A firewood saw swings on this shaft, which also carries the hand's pull from the handle to the saw arm. Along the axis from the middle of the front bush, the rear bush is at 330 mm; both are 10 mm long with a 22 mm bore. The arm's hub reaches from 79.5 to 139.5 mm and the handle's from 359 to 419 mm, each 22 mm in bore and held by an M10 cross bolt through its middle, the two bolts parallel. A 14 mm long collar sits outside each bush. A hard pull of 250 N at 920 mm gives 230 Nm. Sawdust and rain reach it; 400 a year.

The weak points are the cross holes. A 22 mm bar with a 10.2 mm hole through it has a torsion modulus of about 1,260 mm³, so 230 Nm gives 183 MPa in shear. S355 starts to yield at about 205, which is too close for a part that holds a running saw. I use 42CrMo4, bought quenched and tempered, which at this diameter starts to yield at about 430.

The diameter is the same all along, 21.95 mm, so bushes, hubs and collars slide on from the ends and no shoulders have to be turned. The 0.05 mm comes off the shaft, because the bushes are bought to size.

It is 440 mm long: flush with the handle's hub at the rear, and just past the front collar. The cross holes are at 130.5 and 410 mm from the front end, drilled in line. The bar is sawn, drilled and ground, then zinc plated with the running surfaces masked.

The model, in FreeCAD:

```python
"""Saw shaft. z runs rearward from its front end, which lies 21 mm in front of the middle of the front bush."""

import FreeCAD as App
import Part
from FreeCAD import Vector

HEAVY = 8
SAW_Y = 1150
SAW_SHAFT_D = 22
BAR_T = 5
GUARD_Y0 = 1040
BLOCK_L = 60
CAM_Y = 1380
ARM_Y = SAW_Y + BAR_T / 2 + 12
HUB_Y = (ARM_Y - BLOCK_L, CAM_Y + HEAVY / 2)
SAW_SHAFT_Y = GUARD_Y0 - 36

d = SAW_SHAFT_D - 0.05
length = HUB_Y[1] + BLOCK_L - SAW_SHAFT_Y
through = [(y + BLOCK_L / 2 - SAW_SHAFT_Y, 10.2) for y in HUB_Y]

result = Part.makeCylinder(d / 2, length)
for z, hole_d in through:
    for side in (1, -1):
        result = result.cut(
            Part.makeCylinder(hole_d / 2, d, Vector(0, 0, z), Vector(side, 0, 0))
        )

Part.show(result)
```
